If someone tugs or twists the mains cable of a valve drive, the wires at the terminal must not feel it. A two-part clamp on the cable's jacket prevents that. Design one half; the same piece should serve for both.

The jacket is 7 mm in diameter. The clamp is closed on the bench, then drawn into a plastic cap. Datum: the cable's axis and the cap's outer face.
- Two ribs end 6.2 mm in, from 8.7 mm outward on either side of the axis. They take the pull.
- A wall of the housing stands 13.3 mm in and takes a push.
- Ribs 6.7 mm above and below the axis, at 4.3 to 5.7 mm on either side, stop twisting.
- The cap is 22 mm wide inside.

Live wires pass close by. With two in each drive, we need 20,000 a year.

Both halves come from one tool. Each has a 3.2 mm clearance hole on one side and a 2.4 mm pilot hole on the other, both 7.2 mm from the axis, so a second jaw turned over fits the first. Two thread-forming screws close them without nuts.

The bore is 6.4 mm. The jaws shut face to face, so the 7 mm jacket is always squeezed by 0.3 mm all round, however hard the screws are turned. Two grooves, 0.5 mm deep, let the jacket swell in, which resists sliding.

The jaw is 21.6 mm long, which reaches the ribs that take the pull, and 7 mm wide, which leaves 0.1 mm before the wall. Its back lies 6.5 mm from the axis, 0.2 mm from the ribs that stop twisting. At the clearance hole it is only 3.5 mm high: a 2.4 mm screw head on the full height would foul those ribs.

Moulded flame-retardant PA6 is tough and insulates beside live wires.

The part in CadQuery (millimetres):

```python
"""Clamp jaw. The cable's axis is x, and x = 0 is the jaw's middle, 9.7 mm in from the cap's outer face; the jaws meet at z = 0."""

import math

import cadquery as cq

CABLE_D = 7
CLAMP_L = 21.6
CLAMP_W = 7
JAW_H = 6.5
JAW_EAR = 3.5
CLAMP_SCREW = 7.2


def both(*points):
    """The points, then their mirror images about x, in order round an outline."""
    return [*points, *[(x, -y) for x, y in reversed(points)]]


bore = CABLE_D / 2 - 0.3
groove = [(0, CLAMP_W), (bore, CLAMP_W), (bore, 2.8), (bore + 0.5, 2.2), (bore + 0.5, 1.4), (bore, 0.8)]

# block with drafted sides
outline = cq.Sketch().rect(CLAMP_W, CLAMP_L).vertices().fillet(1)
jaw = cq.Workplane("XY").placeSketch(outline).extrude(JAW_H, taper=0.6)

# step down to the ear, its wall leaning by 2 degrees
step = CLAMP_SCREW - 3.1
lean = (JAW_H - JAW_EAR) * math.tan(math.radians(2))
ear_cut = (
    cq.Workplane("YZ")
    .polyline([(step, JAW_H), (step + lean, JAW_EAR), (CLAMP_L, JAW_EAR), (CLAMP_L, JAW_H)])
    .close()
    .extrude(CLAMP_W, both=True)
)

# cable groove along x, with two grip recesses
cable = (
    cq.Workplane("XZ")
    .polyline([(x, -r) for r, x in both(*groove)])
    .close()
    .revolve(360, (0, 0, 0), (1, 0, 0))
)

# screw holes, narrowing downwards
clearance_hole = cq.Workplane("YX", origin=(0, CLAMP_SCREW, JAW_EAR)).circle(3.2 / 2).extrude(JAW_EAR, taper=0.5)
thread_hole = cq.Workplane("YX", origin=(0, -CLAMP_SCREW, JAW_H)).circle(2.4 / 2).extrude(JAW_H, taper=0.5)

result = jaw.cut(ear_cut).cut(cable).cut(clearance_hole).cut(thread_hole)
```
